At a robot's shoulder, a cast aluminium cheek is driven by a reducer. This part joins the two from the cheek's outer side. Distances are from the reducer's output face, outward.

- The cheek lies from 0 to 6 mm. It is bored 26 mm H7, with a flat of 58 mm diameter round the bore.
- The reducer's output has a 26 mm pilot bore and eight M5 threads on a 42 mm circle, at 22.5° and every 45° on.
- A 3 mm dowel at 21 mm radius, 0°, must clock cheek and output.
- The joint passes 110 N m at peak.
- Grease in the reducer must not reach a toothed belt outside the cheek. O-rings of 1.5 mm cord are in stock.
- An M4 screw on the axis, with a 7 mm head, must be reached from outside after this part is on. A 19 x 6 mm press-in cap then closes that way.

Yearly need: 300.

Centring, clamping and sealing all happen round one axis, so one turned piece does them.

A 25.96 mm spigot passes through the cheek and 6 mm into the output, and so lines the two bores up. A groove near its end, 2.1 mm wide with a 23.7 mm floor, squeezes the O-ring by 23% inside the output's bore. The 19 mm bore lets a driver reach the axial screw and then takes the cap.

The flange is 54 mm across and 3 mm thick. Each M5 screw pulls with about 6 kN, and its head bears on some 33 mm², which is 180 MPa. That is near the yield of a cast aluminium cheek, so the flange is of C45 steel and spreads the load. 

Friction under the eight screws carries 8 x 6,000 x 0.15 x 0.021 = 150 N m, more than the 110 N m peak. The dowel is pressed into the flange and clocks the joint.

The model, in CadQuery:

```python
"""J2 drive hub. Centres the cheek on the J2 output, and shuts the reducer's grease off from the belt with an O-ring and a cap"""

import cadquery as cq

CLEARANCE = {1.6: 1.8, 2: 2.4, 2.5: 2.9, 3: 3.4, 4: 4.5, 5: 5.5, 8: 9}
LEAD = 0.4                             # lead-in chamfer of bores and spigots
SLIP = 0.04                            # play of pilots and bonded seats, off the shaft or onto the bore
LIGHT_PRESS = 0.02
DOWEL = (3, 8)
O_RING_GROOVE = (2.1, 1.15)
SHOULDER_GAP = 43
SHOULDER_CHEEK = 49

J2_OUTPUT = (56, 3, 26)                # diameter, how far it stands out, pilot bore
J2_DRIVE = (42, 8, 5)                  # circle, count, thread
DRIVE_HUB_T = 3
HUB_SPIGOT = 6
HUB_CAP = (19, 6)
HUB_GROOVE_AT = -2.7

face, spigot = SHOULDER_CHEEK - SHOULDER_GAP + DRIVE_HUB_T, J2_OUTPUT[2] - SLIP
circle, count, thread = J2_DRIVE

flange = (
    cq.Workplane("XY", origin=(0, 0, face - DRIVE_HUB_T))
    .circle(54 / 2)
    .extrude(DRIVE_HUB_T)
    .edges("%CIRCLE")
    .chamfer(LEAD)
)
pilot = (
    cq.Workplane("XY", origin=(0, 0, -HUB_SPIGOT))
    .circle(spigot / 2)
    .extrude(HUB_SPIGOT + face - DRIVE_HUB_T)
    .faces("<Z")
    .edges()
    .chamfer(LEAD)
)
groove = (
    cq.Workplane("XY", origin=(0, 0, HUB_GROOVE_AT - O_RING_GROOVE[0] / 2))
    .circle((spigot + 1) / 2)
    .circle(J2_OUTPUT[2] / 2 - O_RING_GROOVE[1])
    .extrude(O_RING_GROOVE[0])
)

result = (
    flange.union(pilot)
    .faces(">Z")
    .workplane(origin=(0, 0, face))
    .hole(HUB_CAP[0])
    .edges("%CIRCLE")
    .edges(cq.selectors.RadiusNthSelector(0))
    .chamfer(LEAD)
    .cut(groove)
    # Output screws
    .faces(">Z")
    .workplane(origin=(0, 0, face))
    .polarArray(circle / 2, 22.5, 360, count)
    .hole(CLEARANCE[thread])
    # Dowel
    .faces(">Z")
    .workplane(origin=(0, 0, face))
    .pushPoints([(circle / 2, 0)])
    .hole(DOWEL[0] - LIGHT_PRESS)
)
```
